Removable covers on a workshop vehicle are held by flush M10 screws, and each screw needs a recess that passes its clamping force to the frame without bending the sheet. Four sit in 1.5 mm steel skirts and four in a 4 mm aluminium deck, through 68.4 mm holes; 960 are used each year.

Taking the sheet's outer face as zero, the frame's support is 20 mm behind it. On the skirts this support is the end of a 20 mm steel post, its edge chamfered by 0.3 mm, with a 16 mm peg, 11 mm long, on which the cover hangs with about 20 N. The screw's head is 44 mm across and 7 mm thick, and must not stand proud. A ring, threaded M68 × 1.5 and 6 mm thick, clamps the recess from behind. Hands and cleaning cloths pass over it.

A thread, a dish and a bore on one axis are lathe work. The piece is turned from 6061 aluminium and anodised, as it stays visible and gets handled.

Its back is 20 mm behind the sheet and stands on the frame's support. The screw's seat is 8 mm deep, so 12 mm of solid floor lies between head and support. The clamping force goes straight through it, and the sheet is not bent. On the skirts it lands on a narrow ring: the bore's chamfer opens to 18.1 mm and the post's flat face ends at 19.4 mm, which leaves 38 mm². At 10 N·m an M10 screw pulls with about 5 kN, which is 130 MPa there, about half the yield of 6061-T6 (275 MPa). The skirts' screws should be tightened no further than that. The 7 mm head ends 1 mm below the sheet's face.

The bore is 16.5 mm, an easy fit on the 16 mm peg, and the 12 mm floor is longer than the peg, so the head cannot land on it.

In front, a flange 76 mm across and only 1.2 mm thick covers the edge of the hole. The dish tapers from 62 to 48 mm, which leaves room round the head. Behind the flange, a 2.5 mm undercut ends the M68 thread, so the ring runs up against either sheet.

The part in CadQuery (millimetres):

```python
"""Latch cup."""

import cadquery as cq

LATCH_D, LATCH_DEPTH, LATCH_SEAT = 68, 20, 8
LATCH_PEG = (16, 11)

LATCH_BORE = LATCH_PEG[0] + 0.5
CUP_RELIEF = (LATCH_D / 2 - 1.1, -2.5, 0)
LATCH_CUP = [
    (LATCH_BORE / 2, -LATCH_DEPTH + 0.8),
    (LATCH_BORE / 2 + 0.8, -LATCH_DEPTH),
    (LATCH_D / 2 - 1, -LATCH_DEPTH),
    (LATCH_D / 2, -LATCH_DEPTH + 1),
    (LATCH_D / 2, CUP_RELIEF[1]),
    (CUP_RELIEF[0], CUP_RELIEF[1]),
    (CUP_RELIEF[0], CUP_RELIEF[2]),
    (38, 0),
    (38, 1.2 - 0.6),
    (38 - 0.6, 1.2),
    (31, 1.2),
    (24, -LATCH_SEAT),
    (LATCH_BORE / 2 + 0.5, -LATCH_SEAT),
    (LATCH_BORE / 2, -LATCH_SEAT - 0.5),
]

result = cq.Workplane("XZ").polyline(LATCH_CUP).close().revolve(360, (0, 0, 0), (0, 1, 0))
```
